- Lifts the front of a flooded pool cleaner from high up, so that the robot lands on its tracks.
- Datum: the middle of the block's underside; y rearward, z up.
- Lift needed: at least 1.5 N net from each block in fresh water.
- Two ribs of the chassis carry it, at x ±26, running along y: 1.8 thick at z 0, 1.6 at their top, z 8. Behind the block they rise higher, at y 29.3.
- Front wall: at y −29.4.
- Three ribs of the shell press on top, at z 46.
- Nothing stands within 55 of the middle to either side.
- It goes in from above by hand, and must not drift or rattle.
- Pressure 0.3 bar at 3 m, for years.
- 40,000 a year, two per robot.

1.5 N of lift needs at least 153 cm³ of water displaced, plus the foam's own weight. The neighbours fix the fitted height at 46 mm and the depth at about 58, so the width is free. At 74 mm the block displaces about 190 cm³, or 1.9 N, which leaves 0.4 N for its weight and for some shrinkage.

Closed-cell foam can't flood if it is scratched, unlike a hollow float. It is expanded in a shut mould, which gives it a skin. How much it shrinks after long spells at 0.3 bar has to be tested; a soft grade would lose too much.

Two grooves in the underside, 8 mm deep, drop over the chassis's ribs and keep the block from moving sideways. They are 2.7 mm wide at the mouth and narrow to 1.9, so they find the ribs easily and end up close on them. The shell's ribs hold it down, so it needs no glue or screws. From the chassis's ribs at z 8 to the shell's at z 46 there are 38 mm. A block 46 mm high would have just 46 − 8 = 38 mm of foam between them, and would rattle if it came out low or shrank. So the block is moulded 47 mm high, with its grooves 8 mm deep: the ribs squeeze the 39 mm of foam by 1 mm, which makes up for about 2.5% of shrinkage, less what the thin ribs dent for good. The test at 0.3 bar has to show that too, with the block held between such ribs.

CAD program (OpenSCAD, mm):

```openscad
// Foam block.

$fn = 96;

eps = 0.01;
SIDES = [-1, 1];
SHUT_DRAFT = 3;
FOAM_SIZE = [74, 58, 46];  // as fitted
FOAM_SQUEEZE = 1;  // the block is drawn as free: higher by this than the ribs leave it
FOAM_RIBS = 26;
FOAM_GROOVE = 8;
FOAM_DRAFT = 1.5;
CORNER_R = 6;  // at the base
TOP_R = 3;

// One drafted corner with its rounded top edge.
module corner_post(h) {
    arc_z = h - TOP_R;
    arc_x = CORNER_R - arc_z * tan(FOAM_DRAFT) - TOP_R / cos(FOAM_DRAFT);
    steps = 24;
    rotate_extrude()
        polygon(concat(
            [[0, 0], [CORNER_R, 0]],
            [for (i = [0 : steps])
                let (a = FOAM_DRAFT + (90 - FOAM_DRAFT) * i / steps)
                [arc_x + TOP_R * cos(a), arc_z + TOP_R * sin(a)]],
            [[0, h]]
        ));
}

module foam_body() {
    hull()
        for (sx = SIDES, sy = SIDES)
            translate([sx * (FOAM_SIZE[0] / 2 - CORNER_R), sy * (FOAM_SIZE[1] / 2 - CORNER_R), 0])
                corner_post(FOAM_SIZE[2] + FOAM_SQUEEZE);
}

module foam_grooves() {
    low = 1.35 + eps * tan(SHUT_DRAFT);
    high = 1.35 - FOAM_GROOVE * tan(SHUT_DRAFT);
    for (s = SIDES)
        translate([s * FOAM_RIBS, 0, 0])
            rotate([90, 0, 0])
                linear_extrude(height = 2 * FOAM_SIZE[1], center = true)
                    polygon([[-low, -eps], [low, -eps], [high, FOAM_GROOVE], [-high, FOAM_GROOVE]]);
}

difference() {
    foam_body();
    foam_grooves();
}
```
